We need the piece that holds a rotor motor level on the end of a sloping arm, 240 a year. Take the middle of the motor's seat as datum, x outward along the arm, z up.

The motor bolts down with four M3 on a 25 mm circle, at 45° to the arm; its threads are 4.5 mm deep. Its bell, 57 mm across, turns from 5.5 mm above the seat. The arm is an aluminium tube, 16 mm outside and 14 inside, that rises outward at 7° and ends at x = −17.6, z = −15.4. A 3.2 mm hole in its +y side, level with its axis and 8 mm from the end, is there to fix its angle. Three 2.3 mm leads leave the tube's end and need a smooth way out, through a bush made for a 10 mm hole.

Thrust is up to 42 N upward, torque 0.9 N m steady and 1.4 at peak. The mount must come off for repair and work in rain.

A clamp holds the tube without glue, so the mount can come off. I mill it from 6061: table and side faces with the motor's seat level, then nose, bore and slit on a 7° angle plate, square to the tube.

The bore is 16.1 mm and grips 36 mm of tube, with 2.95 mm of wall round the nose. A 1.2 mm slit runs along the underside, and two M3 screws close it, 12.5 mm below the axis. A third M3 thread lies over the tube's hole; its screw sets the motor upright and keeps it so.

The table is 4 mm thick and 32 mm wide. It overhangs the body by about 16 mm to the motor's axis, so full thrust gives 42 × 16 = 0.67 N m, or 8 MPa. The thickness also leaves an M3×8 screw 4 mm of the motor's 4.5 mm thread. Beyond the tube's end the bore narrows to 10 mm for the leads' bush.

The part in build123d (millimetres):

```python
"""Motor mount. Slit tube clamp with a level table; the origin is the middle of the motor's seat."""

import math
from build123d import *

M3 = 3
M3_CLEAR = 3.4
PLATE_T = 2
LOWER_Z = 194  # height of the aircraft's frame, at the underside of its lower plate
BAY_H = 40  # room between the frame's two plates
BAY_Z = LOWER_Z + PLATE_T
MOTOR_R = 427.5
DIHEDRAL = 7
ROOT_R, ROOT_Z = 136, BAY_Z + BAY_H / 2  # origin of the arm's root, the fitting that joins its inner end to the frame; it lies on the tube's axis
WAY_D = 10
SOCKET_FLOOR = 11
TUBE_FIT = 0.1
TUBE_D = 16
TUBE_L = 265
TUBE_END = SOCKET_FLOOR + TUBE_L
SEAT_Z = 265  # the motors stand on this level
MOUNT_W, MOUNT_GRIP, MOUNT_NOSE, MOUNT_BACK, MOUNT_KEEL = 22, 36, 22, 3, 17
MOUNT_MOUTH = TUBE_END - MOUNT_GRIP
TABLE_W, TABLE_T, TABLE_BACK, TABLE_HOLE = 32, 4, 20, 11
SLIT = 1.2
CLAMP_AT = (6, 16)
CLAMP_DROP = 12.5
CLOCK_AT = 28
CORNER_R = 3.2  # left by a 6 mm cutter
MOTOR_PCD = 25
BOTTOM = (Align.CENTER, Align.CENTER, Align.MIN)


def lean(along, above):
    """A place given along and above the arm tube's axis, as x and z from the root's origin."""
    c, s = math.cos(math.radians(DIHEDRAL)), math.sin(math.radians(DIHEDRAL))
    return along * c - above * s, along * s + above * c


def on_mount(along, above):
    """A place along and above the tube's axis, as x and z from the middle of the motor's seat."""
    x, z = lean(along, above)
    return x - (MOTOR_R - ROOT_R), z - (SEAT_Z - ROOT_Z)


def rounded(corners, inset=0):
    """A face inside corners (x, y, radius) that run anticlockwise; inset moves its edge inward."""
    arcs = []
    for before, (x, y, radius), after in zip([corners[-1], *corners], corners, [*corners[1:], corners[0]]):
        here = Vector(x, y)
        a, b = (Vector(*before[:2]) - here).normalized(), (Vector(*after[:2]) - here).normalized()
        half, middle = math.acos(a.dot(b)) / 2, (a + b).normalized()
        centre = here + middle * (radius / math.sin(half))
        spokes = [here + way * (radius / math.tan(half)) - centre for way in (a, b)]
        shrink = 1 - inset / radius if radius else 1
        arcs.append([centre + v * shrink for v in (spokes[0], middle * -radius, spokes[1])] if radius else [here])
    edges = []
    for arc, following in zip(arcs, [*arcs[1:], arcs[0]]):
        edges += [Edge.make_three_point_arc(*arc)] if len(arc) == 3 else []
        edges.append(Edge.make_line(arc[-1], following[0]))
    return Face(Wire(edges))


def mount_plane(along):
    """Square to the tube, in the motor mount's coordinates: x across, y up, z outward."""
    x, z = on_mount(along, 0)
    return Plane((x, 0, z), x_dir=(0, 1, 0), z_dir=(lean(1, 0)[0], 0, lean(1, 0)[1]))


slope = math.tan(math.radians(DIHEDRAL))
front, back = on_mount(MOUNT_MOUTH + MOUNT_NOSE, -MOUNT_KEEL), on_mount(TUBE_END + MOUNT_BACK, -MOUNT_KEEL)
side = [(*front, 0), (*back, 0), (back[0] + (back[1] + TABLE_T) * slope, -TABLE_T, CORNER_R), (0, -TABLE_T, 0), (0, 0, 0), (front[0] + front[1] * slope, 0, 0)]
with BuildPart() as mount:
    with BuildSketch(Plane.XZ):
        add(rounded(side))
    extrude(amount=MOUNT_W / 2, both=True)
    with BuildSketch():
        Circle(TABLE_W / 2)
        Rectangle(TABLE_BACK, TABLE_W, align=(Align.MAX, Align.CENTER))
    extrude(amount=-TABLE_T)
    with BuildSketch(mount_plane(MOUNT_MOUTH)):
        Circle(MOUNT_W / 2)
        Rectangle(MOUNT_W, MOUNT_KEEL, align=(Align.CENTER, Align.MAX))
    extrude(amount=MOUNT_NOSE)
    with Locations(mount_plane(MOUNT_MOUTH)):
        Cylinder((TUBE_D + TUBE_FIT) / 2, MOUNT_GRIP, align=BOTTOM, mode=Mode.SUBTRACT)
        Cylinder(WAY_D / 2, MOUNT_GRIP + MOUNT_BACK + 1, align=BOTTOM, mode=Mode.SUBTRACT)
        Cone(TUBE_D / 2 + 0.5, TUBE_D / 2 - 0.5, 1, align=BOTTOM, mode=Mode.SUBTRACT)
        Box(SLIT, MOUNT_KEEL + 1, MOUNT_GRIP + MOUNT_BACK + 1, align=(Align.CENTER, Align.MAX, Align.MIN), mode=Mode.SUBTRACT)
    clamps = [on_mount(MOUNT_MOUTH + at, -CLAMP_DROP) for at in CLAMP_AT]
    for places, size, way in ((clamps, M3, 1), (clamps, M3_CLEAR, -1), ([on_mount(MOUNT_MOUTH + CLOCK_AT, 0)], M3, -1)):
        with BuildSketch(Plane.XZ), Locations(*places):
            Circle(size / 2)
        extrude(amount=way * MOUNT_W, mode=Mode.SUBTRACT)
    with BuildSketch():  # motor face: four M3 on a 25 mm circle
        Circle(TABLE_HOLE / 2)
        with PolarLocations(MOTOR_PCD / 2, 4, 45):
            Circle(M3_CLEAR / 2)
    extrude(amount=-TABLE_T, mode=Mode.SUBTRACT)

result = mount.part
```
